A robot vacuum's laser scanner spins in a turret on top of the body, and this part roofs it over. It rests on four ABS posts at 90 degrees, whose tops are the datum; they reach from 33.1 to 36.8 mm from the scanner's axis. On each post stands a peg 2.5 mm high, with its outer face at a radius of 34.85 mm. The scanner's head has a radius of 31.5 mm up to 1.5 mm above the datum, and ends 3.5 mm above it at 29.5 mm. The laser beam passes up to 1 mm below the datum and must stay free. Furniture leaves 20 mm above the datum. People lean a hand of 100 N on it, and it is the first thing they see from above. We need 40,000 a year.

The cap has to clear a spinning head, carry a hand and look clean. I mould it in white ABS, the same plastic as the posts, so that it can be welded to their pegs.

It is a shallow dish, 74 mm across and 8 mm high, with 2 mm walls. The rim's inside radius of 35 mm fits round the pegs and centres the cap, and its edge sits on the posts, so nothing hangs into the beam. The underside of the top is 6 mm above the posts, which leaves 2.5 mm over the scanner.

Taken as a 2 mm disc held at its rim, the top sees 1.24 × 100 / (π × 2²), about 10 MPa, under a spread hand. ABS bears that well, so there are no ribs to leave sink marks. The inside corners have 2 mm radii, and the rim's upper edge is bevelled.

The part in CadQuery (millimetres):

```python
"""Turret cap. z runs up the scanner's axis from the floor; the posts' tops, the datum, lie at CAP_Z."""

import cadquery as cq

WALL = 2.0
TURRET_R = 37
CAP_Z = 89.5
TOP_Z = 97.5

# A profile (radius, z) revolved about z.
cap = (
    cq.Workplane("XZ")
    .polyline([
        (0, TOP_Z),
        (TURRET_R - 3.4, TOP_Z),
        (TURRET_R - 0.1, TOP_Z - 3.6),
        (TURRET_R, CAP_Z),
        (TURRET_R - WALL, CAP_Z),
        (TURRET_R - 2.1, TOP_Z - 4.4),
        (TURRET_R - 4.3, TOP_Z - WALL),
        (0, TOP_Z - WALL),
    ])
    .close()
    .revolve(360, (0, 0, 0), (0, 1, 0))
)

# the two corners inside the wall, at radii TURRET_R - 4.3 and TURRET_R - 2.1
result = cap.edges(
    cq.selectors.RadiusNthSelector(0) + cq.selectors.RadiusNthSelector(2)
).fillet(WALL)
```
